- Soft end stop inside a pneumatic lift cylinder, one on the inner face of each end cap.
- Datum: the cylinder's axis.
- Top cap: a 32 mm rod passes through. A 14 mm air hole lies 48 mm from the axis and a 6 mm one at 46 mm; both must stay open. A tube with a flat end, 34 to 68 mm in diameter, lands here.
- Foot cap: a 12 mm air hole lies 44.6 mm from the axis. The piston lands here, flat from 33 mm diameter outward.
- One part should serve both ends.
- It meets up to 385 kg at 150 mm/s, and at the top cap it then carries 3.8 kN at rest.
- Air with some oil mist.
- 240 a year, two per cylinder.

A flat ring does this at both ends. It is cut from 6 mm NBR sheet, which withstands the oil mist and needs no mould, and it is glued to the cap.

The 40 mm hole clears the rod by 4 mm all round. The outside is 74 mm: that covers the landing tube's 68 mm face and stops 1.6 mm short of the nearest air hole, the one in the foot cap.

The tube presses on the ring between 40 and 68 mm diameter, 2,375 mm². At rest that is 3,800/2,375 = 1.6 MPa, which the rubber can carry for long periods. The moving load brings only 385 × 0.15² / 2 = 4.3 J, so a plain ring is enough and the caps need no adjustable air cushion.

CAD program (build123d, mm):

```python
"""Cushion."""

from build123d import *

CUSHION = (74, 40, 6)  # outside, inside, thickness


def section(outside, inside=()):
    """Half of a turned piece from (diameter, z) rows; a third number is the radius of the arc that ends there."""
    inside = list(inside) or [(0, outside[-1][1])]
    rows = [*outside, *inside[::-1], *([(0, outside[0][1])] if inside[0][0] == 0 else []), outside[0]]
    with BuildSketch(Plane.XZ) as sketch:
        with BuildLine():
            for a, b in zip(rows, rows[1:]):
                if len(b) > 2:
                    RadiusArc((a[0] / 2, a[1]), (b[0] / 2, b[1]), -b[2])
                else:
                    Line((a[0] / 2, a[1]), (b[0] / 2, b[1]))
        make_face()
    return sketch.sketch


def sleeve(outside, inside, length):
    return [(outside, 0), (outside, length)], [(inside, 0), (inside, length)]


def cutter(hole):
    tip = hole.depth - 0.3 * hole.d
    thread = [(hole.tap, 0), (hole.tap, hole.tap_depth), (hole.d, hole.tap_depth)] if hole.tap else [(hole.d, 0)]
    with BuildPart(mode=Mode.PRIVATE) as tool:
        revolve(section([*thread, (hole.d, tip), (0.01, hole.depth)]), Axis.Z)
    return Plane(hole.at, z_dir=hole.along).location * tool.part


def drill(holes):
    if holes:
        add([cutter(hole) for hole in holes], mode=Mode.SUBTRACT)


def turned(outside, inside=(), grooves=(), holes=()):
    with BuildPart() as piece:
        revolve(section(outside, inside), Axis.Z)
        for d, low, high in grooves:
            other = max(r[0] for r in outside) + 2 if not inside or d > max(r[0] for r in inside if r[1] <= high) + 4 else 1
            revolve(section([(max(d, other), low), (max(d, other), high)], [(min(d, other), low), (min(d, other), high)]), Axis.Z, mode=Mode.SUBTRACT)
        drill(holes)
    return piece.part


result = turned(*sleeve(*CUSHION))
```
